Inside the top of an optical table, this plate lies between layers of damping rubber and makes them shear when the top bends, so that ringing dies away as heat. It shares a height of 45 mm with the rubber above and below it, between a 3 mm core skin and a 5 mm bottom skin, and lies within board-lined walls 1,222 x 922 mm apart that it must not touch. Four air springs press up from below, each with at most 2.7 kN on a disc 168 mm across; the rest of the top weighs about 300 kg and the installers' hoist lifts 500 kg. It is sealed in at room temperature, and 300 are needed a year.

Rubber shears only if the plates on either side resist being stretched and bent with it. A steel plate 15 mm thick does this: it is three times as thick as the bottom skin and so 27 times as stiff in bending. It also leaves 30 mm of the height for rubber.

The plate weighs 1,218 x 918 x 15 x 7.85 / 1,000,000 = 132 kg, which brings the top to about 435 kg. At 25 mm it would weigh 220 kg and take the top over the hoist's limit.

It is plasma cut from S235 in a stock thickness, with 3 mm corners, and needs no machining because the rubber and glue take up small errors in flatness. Its bare faces are blasted and cleaned for bonding. The outline of 1,218 x 918 mm leaves 2 mm to the linings all round, so the plate can move on its rubber. If it touched them, they would carry the vibration past the damping.

The model, in build123d:

```python
"""Inner plate."""

from build123d import *

LENGTH = 1250
WIDTH = 950
SKIN_R = 3
WALL_IN, WALL_T, LINER_T, LINER_GAP = 2, 2, 10, 2  # a board lines each wall
INNER_L, INNER_W = (size - 2 * (WALL_IN + WALL_T + LINER_T) for size in (LENGTH, WIDTH))
PLATE_L, PLATE_W = INNER_L - 2 * LINER_GAP, INNER_W - 2 * LINER_GAP
PLATE_T = 15
length = PLATE_L
width = PLATE_W
thickness = PLATE_T
radius = SKIN_R

with BuildPart() as piece:
    with BuildSketch():
        RectangleRounded(length, width, radius) if radius else Rectangle(length, width)
    extrude(amount=thickness)

result = piece.part
```
